A small survey catamaran needs a watertight wall across each hull, under the forward foot of the frame that joins the hulls; 24 a year. Measure from the deck's top on the hull's centreline. The deck's underside is at 4 mm. The hull's inside is 154 mm off centre at 5 mm down and leans in 7° below that; its bottom rises 12° each way from a keel 382 mm down, and climbs 9° forward. Inside radii are 10 mm at the gunwale, 9 at the chine and 56 at the keel. The foot's backing plate, 120 mm wide, hangs under the deck down to 16 mm and presses with up to 800 N. A cable gland sits 54 mm to port and a vent 80 mm to starboard, both M12 and 52 mm down. Either side may flood to the deck.

The wall has to seal and also prop the foot. I cut it from 5 mm ASA sheet, which bonds well to a plastic hull and needs no tool for 24 a year. Flooded to the deck, it sees 3.8 kPa at the keel. Even with that over the whole face, the stress is about 0.45 × 0.0038 × 317² / 5² = 7 MPa.

The outline leaves a 1 mm glue line at the sides, to take up the hull's forming error, and seats on the bottom. Because the bottom climbs forward, the plate's fore edge touches first, so I size the keel there. A notch 122 mm wide lets the backing plate sit on the wall: 800 N over 120 × 5 mm is 1.3 MPa. The notch is bonded from end to end, as it is part of the seal. Two 12.3 mm holes take the gland and the vent; there is no drain hole.

The part in FreeCAD (millimetres):

```python
"""Fore bulkhead, drawn flat: x to starboard, y up from the deck's top, z aft from the fore face. In the functions, y runs forward along the hull and z is height."""

import math
import FreeCAD as App
import Part
from FreeCAD import Vector


def cos(a):
    return math.cos(math.radians(a))


def tan(a):
    return math.tan(math.radians(a))


WALL = 4
BEAM_YS = (380, 1750)
DECK_HALF = 180
BODY_AFT, BODY_FORE = 600, 1840  # the parallel body
HULL_HALF, HULL_RUN_R, HULL_ENTRY_R, FLARE = 158, 11000, 1500, 7
SEAT, BOND, GLUE_LINE = 0.05, 0.2, 1  # adhesive where a piece seats on a plate, where it seats on the skin, and where it takes up the forming tolerance
GUNWALE_Z = -WALL - BOND
GUNWALE_R = 6
SHEER = -5
CHINE_R = 13
KEEL, KEEL_FORE, DEADRISE, KEEL_R, FOREFOOT_R = -420, 1320, 12, 60, 2800  # the keel runs straight aft, to carry the thrusters
FITTING_PLAY = 0.3
BULKHEAD_T, BULKHEAD_YS = 5, (520, 1420, BEAM_YS[1])  # the laden boat floats with any one of a hull's four spaces flooded
GLAND_Z = -52
PROBE_GLAND_X = -54
BULKHEAD_VENT_X = 80
BACKING_T = 12
FOOT_W = 120
GLAND_M12 = (12, 16, 15, 20, 6.5)
VENT_M12 = (12, 17, 17, 9, 0)


def fall(along, r, gap):
    """How far a line gap off the skin lies inside a straight side or keel, along past the start of its arc."""
    return r - math.sqrt((r - WALL - gap) ** 2 - max(0, along) ** 2)


def half_room(y, z, gap=GLUE_LINE):
    inside = max(fall(BODY_AFT - y, HULL_RUN_R, gap), fall(y - BODY_FORE, HULL_ENTRY_R, gap))
    return HULL_HALF - inside / cos(FLARE) + (z - SHEER) * tan(FLARE)


def keel_at(y):
    return KEEL + fall(y - KEEL_FORE, FOREFOOT_R, BOND if y < KEEL_FORE else SEAT) / cos(DEADRISE)  # on the forefoot, a plate's fore edge seats first


def fillet_corners(plate, t, corners, r):
    """Round the edges that run through the plate at the given corners."""
    mids = [Vector(x, z, t / 2) for x, z in corners]
    edges = [e for e in plate.Edges if any(e.CenterOfMass.distanceToPoint(m) < 0.001 for m in mids)]
    return plate.makeFillet(r, edges)


def hull_section(y, t):
    """A plate t thick across the hull at y: it is seated on the bottom, and has a glue line at the sides."""
    aft, keel, roll = y - t / 2, keel_at(y + t / 2), GUNWALE_Z + GLUE_LINE
    chine = half_room(aft, keel) / (1 - tan(FLARE) * tan(DEADRISE))
    side = [(chine, keel + chine * tan(DEADRISE)), (half_room(aft, roll), roll), (2 * DECK_HALF, roll), (2 * DECK_HALF, roll + WALL)]
    other_side = [(-x, z) for x, z in side]
    points = [Vector(x, z, 0) for x, z in [(0, keel), *side, *other_side[::-1]]]
    plate = Part.Face(Part.makePolygon(points + points[:1])).extrude(Vector(0, 0, t))
    plate = fillet_corners(plate, t, [side[1], other_side[1]], GUNWALE_R + WALL + GLUE_LINE)
    plate = fillet_corners(plate, t, [side[0], other_side[0]], CHINE_R - WALL)
    plate = fillet_corners(plate, t, [(0, keel)], KEEL_R - WALL)
    above = Part.makeBox(4 * DECK_HALF + 2, 2 * WALL, t + 2, Vector(-2 * DECK_HALF - 1, -WALL - SEAT, -1))
    return plate.cut(above)


def foot_seat(t):
    # carries the foot's backing
    width, depth = FOOT_W + 2 * GLUE_LINE, WALL + BACKING_T + SEAT
    return Part.makeBox(width, 2 * depth, t + 2, Vector(-width / 2, -depth, -1))


y = BULKHEAD_YS[2]

part = hull_section(y, BULKHEAD_T).cut(foot_seat(BULKHEAD_T))
for x, size in [(BULKHEAD_VENT_X, VENT_M12), (PROBE_GLAND_X, GLAND_M12)]:
    part = part.cut(Part.makeCylinder((size[0] + FITTING_PLAY) / 2, BULKHEAD_T + 2, Vector(x, GLAND_Z, -1)))

result = part
Part.show(result)
```
